- Clamps the sleeve of a surgical instrument guide in its holder, and keeps a loose guide bush from lifting out.
- Datum: the holder's flat face, 27.7 wide, on which the nut bears.
- The sleeve stands out of that face with an M16 x 1.5 thread, which ends 14 above it.
- The bush sits on the sleeve's end. Its head is 14 across and its top lies 19 above the face.
- The instrument's 8 mm head comes down onto the bush and must pass through the nut.
- Loads: hand tightening, and the light pull of a needle being withdrawn.
- Taken off for cleaning; wetted with disinfectant.
- Needed: 50 a year.

Two jobs share one turned part: a thread below and a lip above. Stainless 303 turns cleanly and stands the cleaning.

The outside is 26 mm, which bears fully on a 27.7 mm flat and is a fair size for fingers. On a smooth cylinder wet fingers would slip, and the nut might be left slack or be hard to undo. So it has a straight knurl of 1 mm pitch, whose 80 teeth run out in the chamfers; it is rolled on 25.5 mm so that it comes out at 26. The M16 x 1.5 thread is 16 mm deep, 2 mm more than the sleeve reaches, so the thread's end never keeps the nut off the flat.

Above the thread the bore is 14.5 mm, which clears the bush's 14 mm head. The lip begins 19.5 mm up, leaving 0.5 mm over the head. The bush should be kept in but not clamped, so that it can't be tilted by the nut. The gap hangs on four lengths, those of holder, sleeve, bush head and this room, and at ±0.1 mm each they can take up 0.4 mm. At least 0.1 mm is then left over the head; with a gap of only 0.2 mm the nut could press on the bush and not on the flat.

The lip is 1.5 mm thick, with a 10.5 mm hole: smaller than the bush's head, larger than the instrument's. The whole nut is 21 mm high, with 0.5 mm chamfers.

The model, in FreeCAD:

```python
"""Guide nut."""

import FreeCAD as App
import Part
from FreeCAD import Vector

LEAD = 0.5  # lead-in chamfer
HOLDER_FLATS = 44
SLEEVE_THREAD = 16
SLEEVE_PITCH = 1.5
BUSH_HEAD_H = 5
SLEEVE_TOP = 36
NUT_D, NUT_H, NUT_THREAD, NUT_LIP_BORE = 26, 21, 16, 10.5
NUT_ROOM = SLEEVE_TOP + BUSH_HEAD_H + 0.5 - HOLDER_FLATS / 2  # under the lip that keeps the upper bush in; scatter can take 0.4 of the gap
KNURL_TEETH, KNURL_GROOVE = 80, 0.6  # straight knurl of 1 mm pitch, rolled on 25.5; width of a groove's flanks


def section(*points):
    """Half section of a round piece, on the XZ plane. A point is (radius, z), or (radius, z, chamfer)."""
    corners = []
    for before, point, after in zip(points[-1:] + points, points, points[1:] + points[:1]):
        at = Vector(point[0], 0, point[1])
        if len(point) > 2:
            corners += [at + (Vector(n[0], 0, n[1]) - at).normalize() * point[2] for n in (before, after)]
        else:
            corners.append(at)
    return Part.Face(Part.makePolygon(corners + corners[:1]))


screw, core, lip = SLEEVE_THREAD / 2, (SLEEVE_THREAD - SLEEVE_PITCH) / 2, NUT_LIP_BORE / 2
nut = section((screw, 0, LEAD), (NUT_D / 2, 0, LEAD), (NUT_D / 2, NUT_H, LEAD), (lip, NUT_H, LEAD), (lip, NUT_ROOM), (core, NUT_ROOM), (core, NUT_THREAD), (screw, NUT_THREAD)).revolve(Vector(0, 0, 0), Vector(0, 0, 1), 360)

# knurl, for wet fingers
groove = Part.makeBox(KNURL_GROOVE, KNURL_GROOVE, 3 * NUT_H, Vector(-KNURL_GROOVE / 2, -KNURL_GROOVE / 2, -3 * NUT_H / 2))
groove.rotate(Vector(0, 0, 0), Vector(0, 0, 1), 45)
groove.translate(Vector(NUT_D / 2, 0, 0))
grooves = [groove.rotated(Vector(0, 0, 0), Vector(0, 0, 1), (i + 0.5) * 360 / KNURL_TEETH) for i in range(KNURL_TEETH)]
nut = nut.cut(grooves).removeSplitter()

result = nut
Part.show(result)
```
